This part holds the right lens of half-rim eyeglasses along its top and about half of each side. Datum: the lens's middle, x toward the temple, y up.

Lens outline, as corner (corner radius; radius of the side that follows, clockwise): (-26.6, 14) (7; 125), (26.4, 13.5) (6.5; 45), (22.5, -14.1) (6; 130), (-20.5, -13.1) (10; 38). It lies on a sphere of 116 mm radius.

A bought nylon strip keeps the lens 0.1 mm off the rim. The lobe on the rim's side is 0.68 wide and 0.28 thick, on a 0.32 neck, and must not pull out. A 0.55 mm nylon cord slings the lens from below; anchor both its ends so that an optician can relace it. Bridge and hinge bracket are joined to the rim's outer side and lap 0.8 mm over its front; a pad wire is joined to its rear, toward the eye.

Loads at the bridge joint: 80 N·mm of bending, or 116 N·mm of twist. 40,000 a year, worn against sweat.

One wire section does all the work, so the rim can be wound: stainless spring steel, 2.0 mm fore and aft and 1.3 mm thick, following the lens's own tangent arcs 0.1 mm outside its edge.

The inner face has a dovetail slot, 0.4 mm at the mouth, 0.9 at the floor and 0.45 deep. The strip's neck passes the mouth, but its 0.68 mm lobe can't. The wire is wound as a plain channel and the lips are rolled last.

At each end, two 0.7 mm holes sit 1.2 and 2.8 mm from the tip. The cord goes out through one and back through the other, and the sharp turns hold it without a knot. They leave at least 0.55 mm of metal on each side, at the floor of the slot.

Bending at the bridge gives 80 N·mm over 0.43 mm³, about 190 MPa. In twist I estimate first yield near 220 N·mm against the 116 asked; that needs a test.

The model, in OpenSCAD:

```openscad
// Right rim. Grooved wire, wound to the top of the lens, with two cord holes at each end.

$fn = 96;

LENS_CURVE = 116;
LENS_CENTRE = [0, 0, LENS_CURVE];
LENS_SHAPE = [  // corner, its radius, radius of the side that follows it
    [[-26.6, 14], 7, 125], [[26.4, 13.5], 6.5, 45], [[22.5, -14.1], 6, 130], [[-20.5, -13.1], 10, 38]];
RIM_W = 2;
RIM_T = 1.3;
RIM_EDGE = 0.3;
RIM_ENDS = [[-26, -3.3], [27, -0.4]];
RIM_GAP = 0.1;  // the liner keeps the lens off the metal
RIM_OUT = RIM_GAP + RIM_T;
// a dovetail, whose lips trap the liner
SLOT_MOUTH = 0.4;
SLOT_W = 0.9;
SLOT_DEEP = 0.45;
SLOT_CORNER = 0.1;
CORD_HOLE = 0.7;
CORD_HOLES = [1.2, 2.8];
ARC_STEPS = 32;  // facets along each arc of the rim

// Bearings run clockwise from +y, as the rim does.
function bearing(v) = atan2(v.x, v.y);

function side_radius(i) = LENS_SHAPE[i][2];

function side_centre(i) =
    let (a = LENS_SHAPE[i][0], b = LENS_SHAPE[(i + 1) % 4][0], d = b - a)
    (a + b) / 2 + [d.y, -d.x] / norm(d) * sqrt(pow(side_radius(i), 2) - d * d / 4);

// Centre of the fillet that touches the sides before and after corner i.
function corner_centre(i) =
    let (
        before = (i + 3) % 4,
        r1 = side_radius(before) - LENS_SHAPE[i][1],
        r2 = side_radius(i) - LENS_SHAPE[i][1],
        c1 = side_centre(before),
        d = side_centre(i) - c1,
        u = d / norm(d),
        a = (r1 * r1 - r2 * r2 + d * d) / (2 * norm(d))
    )
    c1 + u * a + [u.y, -u.x] * sqrt(r1 * r1 - a * a);

// Bearing, on side i, of its crossing with the line through RIM_ENDS.
function end_bearing(i, sign) =
    let (
        nose = RIM_ENDS[0],
        temple = RIM_ENDS[1],
        along = (temple - nose) / norm(temple - nose),
        c = side_centre(i),
        foot = nose + along * ((c - nose) * along) - c
    )
    bearing(foot + sign * along * sqrt(pow(side_radius(i), 2) - foot * foot));

// The plane across the lens's edge: x out of the lens, y toward the eye, z along the rim.
// The flat outline's point and tangent go to the sphere, where arcs are still tangent arcs.
function across(point, direction) =
    let (
        pole = LENS_CENTRE * 2,
        ray = [point.x, point.y, 0] - pole,
        flat = [direction.x, direction.y, 0],
        origin = pole + ray * (pole * pole) / (ray * ray),
        z = flat - ray * (2 * (flat * ray) / (ray * ray)),
        y = (LENS_CENTRE - origin) / LENS_CURVE,
        x = cross(y, z)
    )
    [for (k = [0:2]) [x[k], y[k], z[k], origin[k]]];

function arc_points(centre, r, from, to, steps) =
    [for (i = [0:steps]) let (a = from + (to - from) * i / steps) centre + r * [cos(a), sin(a)]];

// The arcs of the lens's edge under the rim, clockwise: centre, radius
left = side_centre(3);
top = side_centre(0);
right = side_centre(1);
nose_corner = corner_centre(0);
temple_corner = corner_centre(1);
arcs = [
    [left, side_radius(3)],
    [nose_corner, LENS_SHAPE[0][1]],
    [top, side_radius(0)],
    [temple_corner, LENS_SHAPE[1][1]],
    [right, side_radius(1)]
];
joints = [  // bearings where the arcs start and end
    end_bearing(3, -1),
    bearing(nose_corner - left),
    bearing(nose_corner - top),
    bearing(temple_corner - top),
    bearing(temple_corner - right),
    end_bearing(1, 1)
];
lens_edge = [
    for (k = [0:len(arcs) - 1])
        for (i = [0:(k == len(arcs) - 1 ? ARC_STEPS : ARC_STEPS - 1)])
            let (b = joints[k] + (joints[k + 1] - joints[k]) * i / ARC_STEPS)
            across(arcs[k][0] + arcs[k][1] * [sin(b), cos(b)], [cos(b), -sin(b)])
];

floor = RIM_GAP + SLOT_DEEP;
slot_angle = atan2(SLOT_DEEP, (SLOT_W - SLOT_MOUTH) / 2);  // between the slot's floor and its sides
setback = SLOT_CORNER / tan(slot_angle / 2);  // from the slot's sharp corner to the ends of its fillet
wire = concat(
    [[RIM_GAP, -RIM_W / 2]],
    arc_points([RIM_OUT - RIM_EDGE, -RIM_W / 2 + RIM_EDGE], RIM_EDGE, -90, 0, 8),
    arc_points([RIM_OUT - RIM_EDGE, RIM_W / 2 - RIM_EDGE], RIM_EDGE, 0, 90, 8),
    [[RIM_GAP, RIM_W / 2], [RIM_GAP, SLOT_MOUTH / 2]],
    arc_points([floor - SLOT_CORNER, SLOT_W / 2 - setback], SLOT_CORNER, 180 - slot_angle, 0, 6),
    arc_points([floor - SLOT_CORNER, -SLOT_W / 2 + setback], SLOT_CORNER, 0, slot_angle - 180, 6),
    [[RIM_GAP, -SLOT_MOUTH / 2]]
);

module wound(section, path) {
    n = len(section);
    last = len(path) - 1;
    polyhedron(
        points = [for (plane = path) for (p = section) plane * [p.x, p.y, 0, 1]],
        faces = concat(
            [[for (j = [0:n - 1]) j]],
            [
                for (i = [0:last - 1])
                    for (j = [0:n - 1])
                        let (a = i * n + j, b = i * n + (j + 1) % n)
                        for (face = [[b, a, a + n], [b, a + n, b + n]]) face
            ],
            [[for (j = [n - 1:-1:0]) last * n + j]]
        ),
        convexity = 10
    );
}

module cord_holes(end, sign) {
    multmatrix(end)
        for (x = CORD_HOLES)
            translate([0, 0, sign * x])
                rotate([0, 90, 0])
                    cylinder(h = 4 * RIM_T, d = CORD_HOLE, center = true);
}

difference() {
    wound(wire, lens_edge);
    cord_holes(lens_edge[0], 1);
    cord_holes(lens_edge[len(lens_edge) - 1], -1);
}
```
